- Hollow shaft of a robot wrist's motor: 0.8 N·m at peak, 3,030 rpm. 1,800 a year.
- Datum: the face against the reducer's wave generator, z = 0.
- Wave generator: hub bore Ø25, z = 0 to 2.8; its web, 5 thick, has four M2 holes on Ø21.5 from 45°. It pushes both ways.
- Bearings 25 × 32 × 4: the front one from z = 3; the rear one from 42.9, which locates the shaft.
- Seal lip on Ø28, z = 17 to 21.
- Rotor: bore 26.5, z = 26 to 36.
- Brake hub: bore Ø22 with a flat, z = 46.9 to 53. It stands on the rear bearing and must not creep off.
- Encoder hub: bore Ø20, stands at z = 58, 5.2 high.
- Inside: a nearly still tube of Ø14.98, and a seal 15 × 18 × 2.4 from z = 0.

Torque hardly loads this shaft; the seats do the deciding. They step down from a collar of Ø28 toward both ends, so each part goes on from its own side.

The collar is the seal's track and needs hardening there, which is why I take 42CrMo4. The shaft is turned, and the two bearing seats are ground to Ø25.01 for a light press. The collar is plunge-ground after hardening, to Ra 0.4, since the spiral marks of turning would pump grease past the lip. The rotor is bonded on Ø26.44 and stands against the collar.

The bore is Ø16 and clears the tube by 0.5 mm. At the nose it opens to Ø18 for the inner seal. That leaves 3.5 mm of wall for the M2 threads, with 0.75 mm on each side of them, so the threads can't grow.

A flat 0.7 mm deep drives the brake hub. A groove at z = 53 takes a retaining ring, which holds hub and rear bearing against their shoulder. The last step, at z = 58, sets the encoder's height.

The model, in CadQuery:

```python
"""Small motor shaft. The brief's datum face, its z = 0, lies at z = -30 here; both z axes point the same way."""

import math
import cadquery as cq

PITCH = {2: 0.4, 2.5: 0.45, 3: 0.5, 4: 0.7, 6: 1, 8: 1.25}
SLIP = 0.04  # comes off a turned seat
GLUE_GAP = 0.06
BEARING_GRIP = 0.01  # a seat is this much larger than its inner ring
END_PLAY = 0.1  # of the bearing that locates a motor shaft
DRILL_POINT = 118
ENCODER_HUB = 5.2


def tan(degrees):
    return math.tan(math.radians(degrees))


class Joint:
    """The sizes of a joint module, large then small. Its z runs along the axis toward the cap, from the axis of the port, which points along x."""

    def __init__(self, name):
        def pick(large, small):
            return large if name == "Large" else small

        self.light_screw = pick(3, 2)  # holds the motor and brake together

        # Strain wave reducer of the hat type with its crossed roller bearing, size 25 or 14
        self.spline_back = pick(-42, -30)
        self.cam_circle, self.cam_length, self.cam_web = pick((29.5, 10, 4), (21.5, 10, 5))
        self.cam_hub = 3

        # Frameless motor, its carrier and its shaft
        self.rotor_bore = pick(37, 26.5)
        self.stack_start = pick(-5, -4)
        self.bearing = pick((35, 47, 7), (25, 32, 4))  # 6807, 6705: bore, outside, width
        self.seal = pick((40, 50, 5), (28, 35, 4))  # behind the front bearing, on the shaft's collar
        self.bearing_seat_d = self.bearing[0] + BEARING_GRIP  # the bearings have C3 clearance, for this fit and the warm shaft
        self.front_bearing = self.spline_back + self.cam_hub  # next to the cam, which it centres; it floats under the wave washer
        self.front_shoulder = self.front_bearing + self.bearing[2]
        self.shaft_bore, self.shoulder_d = pick((22, 38), (16, 27))
        self.collar_start = self.front_shoulder + 2
        self.tube_seal = pick((20, 24, 3), (15, 18, 2.4))  # lies in the shaft's nose behind the cam, and its lip runs on the cable tube
        self.brake_seat_d, self.brake_flat, self.encoder_seat_d = pick((30, 1, 28), (22, 0.7, 20))
        self.clip_root_d, self.clip_groove = pick((28.6, 1.3), (21, 0.9))  # retains the brake's hub and the rear bearing

        # End plate, brake, encoders and board, one above the other
        self.plate_top = pick(28, 17)
        self.brake_hub = self.plate_top - END_PLAY
        self.rear_bearing = self.brake_hub - self.bearing[2]  # takes the wave generator's thrust both ways, between the plate's lip and the brake
        self.seat_end = self.brake_hub - 0.2
        self.brake_top = pick(44, 28)
        self.brake_hub_top = pick(35, 23)
        self.shaft_end = self.brake_top + ENCODER_HUB


SMALL = Joint("Small")


def stepped(start, *steps, edge, bore=False):
    """The (r, z) outline of a stepped shaft or bore; each step is (diameter, z at which it ends). Outer corners are chamfered."""
    out, points = -1 if bore else 1, []
    for k, (d, end) in enumerate(steps):
        r, ends = d / 2, []
        for other in (k - 1, k + 1):
            rise = out * (d - steps[other][0]) / 2 if 0 <= other < len(steps) else math.inf
            ends.append(max(0, min(edge, rise if rise < 0.35 else round(rise / 3, 1))))
        points += [(r - out * ends[0], start), (r, start + ends[0]), (r, end - ends[1]), (r - out * ends[1], end)]
        start = end
    return list(dict.fromkeys((round(r, 4), round(z, 4)) for r, z in points))


def turned(points):
    """The solid whose (r, z) outline is revolved about z."""
    return cq.Workplane("XZ").polyline(points).close().revolve(360, (0, 0, 0), (0, 1, 0))


def drill_depth(thread, depth):
    return depth + 3 * PITCH[thread]


def blind_hole(d, depth, pilot_d, pilot_depth):
    """A hole from z = 0 down, with its pilot hole and the drill's point."""
    tip = pilot_depth + pilot_d / 2 / tan(DRILL_POINT / 2)
    return turned([(0, -tip), (pilot_d / 2, -pilot_depth), (pilot_d / 2, -depth), (d / 2, -depth), (d / 2, 1), (0, 1)])


def tapped_hole(thread, depth):
    return blind_hole(thread, depth, thread - PITCH[thread], drill_depth(thread, depth))


def shaft_outlines(j):
    seat = j.bearing_seat_d
    return (stepped(j.spline_back, (seat, j.front_shoulder), (j.shoulder_d, j.collar_start), (j.seal[0], j.stack_start), (j.rotor_bore - GLUE_GAP, j.rear_bearing), (seat, j.seat_end),
                    (j.brake_seat_d - SLIP, j.brake_top), (j.encoder_seat_d - SLIP, j.shaft_end), edge=0.3),
            stepped(j.spline_back, (j.tube_seal[1], j.spline_back + j.tube_seal[2]), (j.shaft_bore, j.shaft_end), bore=True, edge=0.2))


def cam_thread_depth(j):
    return j.cam_length - j.cam_web + 1


j = SMALL

outside, inside = shaft_outlines(j)
clip_groove = (
    cq.Workplane("XY", origin=(0, 0, j.brake_hub_top))
    .circle(j.brake_seat_d / 2)
    .circle(j.clip_root_d / 2)
    .extrude(j.clip_groove)
)
brake_flat = (  # drives the brake's hub
    cq.Workplane("XY", origin=(j.brake_seat_d / 2 - j.brake_flat, 0, j.seat_end))
    .box(j.brake_seat_d, j.brake_seat_d, j.brake_top - j.seat_end, centered=(False, True, False))
)
cam_hole = tapped_hole(j.light_screw, cam_thread_depth(j)).val()
cam_holes = (
    cq.Workplane(cq.Plane(origin=(0, 0, j.spline_back), xDir=(1, 0, 0), normal=(0, 0, -1)))
    .polarArray(j.cam_circle / 2, 45, 360, 4)
    .eachpoint(lambda loc: cam_hole.moved(loc), True)
)

result = turned(outside + inside[::-1]).cut(clip_groove).cut(brake_flat).cut(cam_holes)
```
